- On the clean side of an air shower, a stop button, a release button and a pilot light sit together in the wall. This part carries them.
- They must be changed from the front, because nobody can reach behind the wall.
- Datum: middle of the wall opening, which is 72 wide and 168 high.
- Six M5 threads around it: 48 either side, at the middle and 96 up and down.
- Between wall and part lie a foam gasket with a 24 wide rim and, at the screws, hard washers of 15.
- The three devices have 22 mm barrels, nuts of 28 behind and heads up to 32 in front.
- A cable holder, 25 square, sticks on the back between two of them.
- Load: a palm striking the stop button with 200 N.
- Wiped daily.
- Quantity: 300 a year.

Everything has to come out forward, so the devices are mounted on a flat cover plate that unscrews. It is 1.5 mm 304, laser cut, with corners rounded to 3.

The plate is 120 x 216, which puts its edge 12 outside the screws and covers the gasket's rim. The screws stand 96 apart both ways, so the foam is squeezed evenly. Their holes are 5.5.

Three 22.5 holes lie on the centre line, 60 apart. That leaves at least 28 between the heads for a gloved finger, and 32 between the nuts behind for the 25 mm cable holder.

For the blow I take the half of the plate around the stop button, 96 long between the screws. Less one and a half holes it is 108 - 33.75 = 74 wide. 200 x 96 / 4 = 4,800 N mm, over 27.8 mm³, is 173 MPa. That is below the 230 yield, so the plate needs no folded rim.

CAD program (FreeCAD, mm):

```python
"""Exit station plate. For stop button, release button and pilot light."""

import FreeCAD as App
import Part
from FreeCAD import Vector

T = 1.5
CLEAR = {3: 3.4, 4: 4.5, 5: 5.5, 6: 6.6, 8: 9}
PANEL_R = 3
BUTTON_HOLE = 22.5
BUTTON_PITCH = 60
EXIT_PLATE = (120, 216)
STATION_LAP = 24
STATION_BAY = 96
Z = Vector(0, 0, 1)


def drill(shape, points, d, depth):
    return shape.cut([Part.makeCylinder(d / 2, depth, Vector(x, y, 0), -Z) for x, y in points])


def plate(width, height, corner):
    box = Part.makeBox(width, height, T, Vector(-width / 2, -height / 2, -T))
    upright = [e for e in box.Edges if e.BoundBox.ZLength > T / 2]
    return box.makeFillet(corner, upright)


def station_screws(size):
    x, y = ((side - STATION_LAP) / 2 for side in size)
    bays = round(2 * y / STATION_BAY)
    return [(s * x, y * (2 * k / bays - 1)) for s in (-1, 1) for k in range(bays + 1)]


def station_plate(size, *levels):
    part = plate(*size, PANEL_R)
    part = drill(part, station_screws(size), CLEAR[5], T)
    return drill(part, [(0, y) for y in levels], BUTTON_HOLE, T)


result = station_plate(EXIT_PLATE, -BUTTON_PITCH, 0, BUTTON_PITCH)
Part.show(result)
```
